- Job: close one side of a sumo robot's twelve-sided cone where a drive servo comes through. 40 a year.
- Datum: the robot's upright axis. The panel slopes at 36°, its outer face running from 110 mm to 42 mm from the axis. Panels turned 30° are cemented to both edges, and a top disc to the upper end.
- The servo case stands upright on the panel's centre line, 20 mm wide, from 54.5 to 87 mm from the axis. It is held from inside the robot.
- The body lifts straight up over the case at every change of cells.
- The case may shift slightly when it is hit with 25 N; the panel should stay clear of small shifts.
- A rubber strip, 2.5 mm wide from the case outward, is glued to the outer face along the case's sides and top. It needs 1.5 mm of panel under it.
- The rim slides 1 mm above the floor and must offer a blade no step above 0.2 mm.

The panel has to miss the servo, both when the body lifts and when the case is hit. I allow 0.7 mm all round. That makes the opening 21.4 mm wide and leaves 1.8 mm of panel under each side of the rubber strip.

Because the sheet is sloped and the body lifts vertically, the clearance is measured in plan. At the lower end the inner edge of the sheet comes closest to the case, so the opening starts 25.8 mm up the slope. At the upper end the outer edge is the closest, and the opening stops at 69.5 mm.

The narrowest webs, beside the top of the opening, are 3.6 mm at the inner face. They carry no load from the servo until it shifts by more than 0.7 mm. Polycarbonate, 2.4 mm thick, survives handling there. The blank is routed with mitred edges and a rim bevelled to a 0.1 mm land. The opening's corners have a radius of 1.6 mm, which a 3 mm cutter leaves.

The part in build123d (millimetres):

```python
"""Servo facet."""

import math
from build123d import *

SIDES = (-1, 1)  # left, right
SHEET = 2.4  # polycarbonate of shell and chassis
CORNER_R = 1.6  # inside corners that a 3 mm cutter leaves
FACETS = 12
FACET_PITCH = 360 / FACETS
BASE_R = 110  # centre to the middle of a facet's lower edge
TOP_R = 42  # the same at its upper edge; also the radius of the top disc
SLOPE = 36
SIN, COS, TAN = (f(math.radians(SLOPE)) for f in (math.sin, math.cos, math.tan))
LIP = 0.1  # the rim is a wedge, with only this land at its edge
MITRE = math.tan(math.radians(FACET_PITCH / 2))  # half a facet's width for each mm from the centre
FACET_L = (BASE_R - TOP_R) / COS
RIM_BEVEL = (SHEET - LIP) / TAN  # the underside of the rim lies parallel to the floor
SERVO_W = 20
SERVO_BACK = 26.7
SERVO_SHOULDER = 5.8
SERVO_X = 87  # the backs of the servos
EAR_X = SERVO_X - SERVO_BACK
SHOULDER_X = EAR_X - SERVO_SHOULDER
WINDOW_PLAY = 0.7  # under the gasket
WINDOW_W = SERVO_W + 2 * WINDOW_PLAY
WINDOW_Y0 = (BASE_R - SERVO_X - WINDOW_PLAY - SHEET * SIN) / COS  # along the facet; the shell lifts straight off
WINDOW_Y1 = (BASE_R - SHOULDER_X + WINDOW_PLAY) / COS


def window(x0, x1, y0, y1, radius):
    """A routed opening between these limits."""
    with BuildSketch(mode=Mode.PRIVATE) as opening:
        with Locations(((x0 + x1) / 2, (y0 + y1) / 2)):
            RectangleRounded(abs(x1 - x0), abs(y1 - y0), radius)
    return opening.sketch


def make_facet():
    """Outer face on z = 0, y up the slope from the rim."""
    with BuildPart() as facet:
        with BuildSketch(Plane.YZ):
            Polygon((0, 0), (FACET_L, 0), (FACET_L, SHEET), (RIM_BEVEL, SHEET), (0, LIP), align=None)
        extrude(amount=BASE_R * MITRE + 1, both=True)
        for s in SIDES:  # the mitres lie in planes through the robot's upright axis
            split(bisect_by=Plane((s * BASE_R * MITRE, 0, 0), z_dir=(s, MITRE * COS, MITRE * SIN)), keep=Keep.BOTTOM)
    return facet.part


blank, opening = make_facet(), window(-WINDOW_W / 2, WINDOW_W / 2, WINDOW_Y0, WINDOW_Y1, CORNER_R)
with BuildPart() as facet:
    add(blank)
    extrude(opening, amount=SHEET, mode=Mode.SUBTRACT)

result = facet.part
```
